The fixed half of a drone's outrunner motor carries the windings and both bearings.

Datum: the end face of the supporting column; z along the rotor axis, mm.
- Mounting disc: 120.5 diameter, z 0 to 5, with six M8 screws on an 82 circle.
- Two steel bearing cups: 57 outside, at z 5 to 26 and 61 to 82. They must stay tight up to 120 °C.
- Shaft sleeve between them: 31 diameter, turning.
- Stator: 64 bore, z 30 to 75. Its coils reach 7 further each way, outside radius 59.
- Turning bell: 196 outside, starting at z 11.
- Three 10 mm leads pass side by side at radius 78.
- Thrust 975 N either way; torque 75 N m.
- The motor draws its cooling air through this part.
- Spray mist and dust; 240 a year.

The part is a flat rim with a tower. The rim is 196 mm across and 10 mm thick, which leaves 1 mm to the bell. The tower, 63.92 mm outside, centres the stator, which rests on a 70 mm step.

The cups sit in seats bored 0.07 mm smaller. Aluminium outgrows steel by 12 × 10⁻⁶ × 100 K × 57 mm = 0.068 mm at 120 °C, so at nominal size they just stay tight, and the seats must not be bored any larger. A 46 mm bore between the seats leaves each cup a shoulder and clears the sleeve.

A hub rising to z 20 gives the M8 screws 15 mm of thread. Torque loads each with 75,000 / 41 / 6 = 305 N. A 120.7 mm recess takes the mounting disc. Five curved vents let air in, and a 38 × 16 mm slot passes the leads.

I turn it from 6061-T6 bar, mill the openings, tumble it and anodise it, with seats and threads masked.

The part in CadQuery (millimetres):

```python
"""Motor base."""

import math

import cadquery as cq

DRUM_D = 196
MOUNT_T = 5
BASE_T, BASE_EDGE, BASE_HUB_D, BASE_HUB_Z, BASE_PCD, RECESS_D = 10, 8, 104, 20, 82, 120.7
TOWER_D, TOWER_Z, TOWER_STEP_D, TOWER_BORE = 63.92, 82, 70, 46
VENT_R, VENT_W, VENT_ARC, LEAD_SLOT = 78, 20, 30, (38, 16)
BEARING_W = 15
BEARING_Z = (8, 67)
CUP_D, CUP_SHRINK, CUP_LIP, CUP_ROOM = 57, 0.07, 3, 3  # steel cups, shrunk into the tower: they stay tight to 120 C. Beside its bearing each has room for a clamp ring or a spring
STATOR_Z = 30
CUP_Z = (BEARING_Z[0] + BEARING_W + CUP_LIP, BEARING_Z[1] - CUP_ROOM - CUP_LIP)


def turned(profile):
    """A round piece, upright, from its section (radius, z)."""
    return cq.Workplane("XZ").polyline(profile).close().revolve(360, (0, 0, 0), (0, 1, 0))


def base_vent():
    """The cutter of one vent: an arc slot with round ends, centred on +x."""
    inner, outer = VENT_R - VENT_W / 2, VENT_R + VENT_W / 2
    c, s = math.cos(math.radians(VENT_ARC / 2)), math.sin(math.radians(VENT_ARC / 2))
    tip_x, tip_y = VENT_R * c - VENT_W / 2 * s, VENT_R * s + VENT_W / 2 * c
    return (
        cq.Workplane("XY")
        .moveTo(inner * c, -inner * s)
        .threePointArc((inner, 0), (inner * c, inner * s))
        .threePointArc((tip_x, tip_y), (outer * c, outer * s))
        .threePointArc((outer, 0), (outer * c, -outer * s))
        .threePointArc((tip_x, -tip_y), (inner * c, -inner * s))
        .close()
        .extrude(BASE_HUB_Z)
    )


seat, bore, tower, (low, high) = (CUP_D - CUP_SHRINK) / 2, TOWER_BORE / 2, TOWER_D / 2, CUP_Z
base = turned([(RECESS_D / 2, 0), (DRUM_D / 2, 0), (DRUM_D / 2, BASE_T - 0.5), (DRUM_D / 2 - 0.5, BASE_T), (BASE_HUB_D / 2, BASE_T), (BASE_HUB_D / 2, BASE_HUB_Z),
               (TOWER_STEP_D / 2, BASE_HUB_Z), (TOWER_STEP_D / 2, STATOR_Z),
               (tower, STATOR_Z), (tower, TOWER_Z - 1), (tower - 1, TOWER_Z), (seat + 0.5, TOWER_Z), (seat, TOWER_Z - 0.5), (seat, high), (bore, high), (bore, low), (seat, low),
               (seat, MOUNT_T + 0.5), (seat + 0.5, MOUNT_T), (RECESS_D / 2, MOUNT_T)])
base = base.edges("<Z").edges(cq.selectors.RadiusNthSelector(-1)).fillet(BASE_EDGE)

vent = base_vent()
for angle in range(60, 360, 60):
    base = base.cut(vent.rotate((0, 0, 0), (0, 0, 1), angle))
base = base.cut(cq.Workplane("XY").center(VENT_R, 0).slot2D(*LEAD_SLOT, 90).extrude(BASE_HUB_Z))
base = base.cut(cq.Workplane("XY").polarArray(BASE_PCD / 2, 30, 360, 6).circle(4).extrude(BASE_HUB_Z))

result = base
```
